The window of a lifting machine hood is a 5 mm polycarbonate pane, 712 wide and 513 mm high, laid against the inside of the hood's sheet. One of these parts holds its upper edge and one its lower edge.

- Fasteners: four M4 in a straight row, at 22 and 349 mm to both sides of the pane's middle, 8 mm inside the pane's edge.
- The window opening starts 20 mm inside the pane's edge; the part must not show in it.
- With the hood up, the pane lies flat and hangs on these two parts. It weighs 2.2 kg, so each carries 11 N along its length.
- At the upper corners other brackets are screwed down on top of it; they are packed to suit its thickness.
- Indoors, wiped with solvent. 300 a year.

The longest free span is 349 - 22 = 327 mm, and the part must not sag visibly there when the hood is up. A steel strip 16 x 2 mm, taken as simply supported under its share of 11 N, sags about 1 mm. At 1 mm thick it would be eight times as much.

The 16 mm width puts the screws on the strip's middle line, with its outer edge flush with the pane's and its inner edge 4 mm short of the opening. The length is the pane's own 712 mm, so the ends are clamped as well.

It is a flat laser-cut blank of DC01 with 2 mm corners and four 4.5 mm holes, powder coated. The hole pattern is symmetrical, so upper and lower strips are the same and cannot be fitted the wrong way round.

The part in build123d (millimetres):

```python
"""Pane retainer."""

from build123d import *

BRACKET = 2
PANE_W = 712
PANE_CORNER_X, PULL_SCREW_X, RETAINER_W = 349, 22, 16
SIDES = (1, -1)
CUT = Mode.SUBTRACT
CLEARANCE = {3: 3.4, 4: 4.5, 5: 5.5, 6: 6.6, 10: 10.5}

with BuildPart() as part:
    with BuildSketch():
        RectangleRounded(PANE_W, RETAINER_W, 2)
        with Locations(*[(s * x, 0) for s in SIDES for x in (PANE_CORNER_X, PULL_SCREW_X)]):
            Circle(CLEARANCE[4] / 2, mode=CUT)
    extrude(amount=BRACKET)

result = part.part
```
